- Lies between a steel pressure housing and the aluminium frame that cradles it, in seawater.
- Must keep the two metals apart and spread the clamping force.
- Housing: 170 mm across. The frame's seat is bored to 176 mm on the same axis and is 20 mm wide.
- Angles from outboard, through up: the seat runs from 211 to 310 degrees.
- A strap over the housing presses it down with 5.5 kN, towards 261 degrees. It is bare stainless steel, screwed to the frame.
- The hull, to which the frame is bolted, carries zinc anodes.
- The housing is lowered in from above and may be lifted out again; the liner should stay with the frame.
- Twelve a year.

Bare stainless steel on aluminium in seawater would eat the frame, so the liner has to insulate the seat and still give a little under the strap. Chloroprene rubber does both and stands the sea. It does not part housing and frame electrically, as the steel strap and its screws still join them. Against that the frame relies on the hull's zinc anodes, which must be renewed before they are used up.

The gap between housing and seat is 3 mm, so sheet of that thickness fills it. The liner is as wide as the frame, 20 mm. It covers 87 degrees, from 213 to 300, which keeps both ends on the seat. Its middle lies within 5 degrees of the strap's pull, so the load is nearly even. Over a chord of 119 mm the mean pressure is 5,500 / (119 × 20) = 2.3 MPa.

Each piece is a plain strip cut from sheet and bent into the seat by hand, so twelve pieces need no mould. Cured rubber takes no lasting curve and would spring up at the ends, so the strip is held down along its whole length until the glue has set.

The model, in build123d:

```python
"""Saddle liner."""

import math
from build123d import *

def sin(a):
    return math.sin(math.radians(a))


def cos(a):
    return math.cos(math.radians(a))


def polar(r, a):
    return Vector(r * cos(a), r * sin(a))


FRAME_T = 20
HOUSING_D = 170
LINER_T, LINER_FROM, LINER_SWEEP = 3, 213, 87


def strip(plane, start, heading, t, moves):
    """The section of bent sheet, which lies left of its path. A move is a straight length or (angle, inside radius)."""
    under, over, p = [], [], Vector(start)
    for move in moves:
        if isinstance(move, tuple):
            angle, r = move
            arm = r + t if angle > 0 else -r
            centre = p + polar(arm, heading + 90)
            for edges, radius in ((under, arm), (over, arm - t)):
                edges.append(Edge.make_three_point_arc(*[centre + polar(radius, heading - 90 + angle * f) for f in (0, 0.5, 1)]))
            heading += angle
            p = centre + polar(arm, heading - 90)
        else:
            q, lift = p + polar(move, heading), polar(t, heading + 90)
            under.append(Edge.make_line(p, q))
            over.append(Edge.make_line(p + lift, q + lift))
            p = q
    ends = [Edge.make_line(under[0] @ 0, over[0] @ 0), Edge.make_line(under[-1] @ 1, over[-1] @ 1)]
    return plane * Face(Wire([*under, ends[1], *over[::-1], ends[0]]))


def curved(plane, r, t, start, sweep):
    """The section of sheet rolled about the plane's origin to the inside radius r."""
    return strip(plane, polar(r + t, start), start + 90, t, [(sweep, r)])


with BuildPart() as liner:
    extrude(curved(Plane.XZ, HOUSING_D / 2, LINER_T, LINER_FROM, LINER_SWEEP), FRAME_T / 2, both=True)

result = liner.part
```
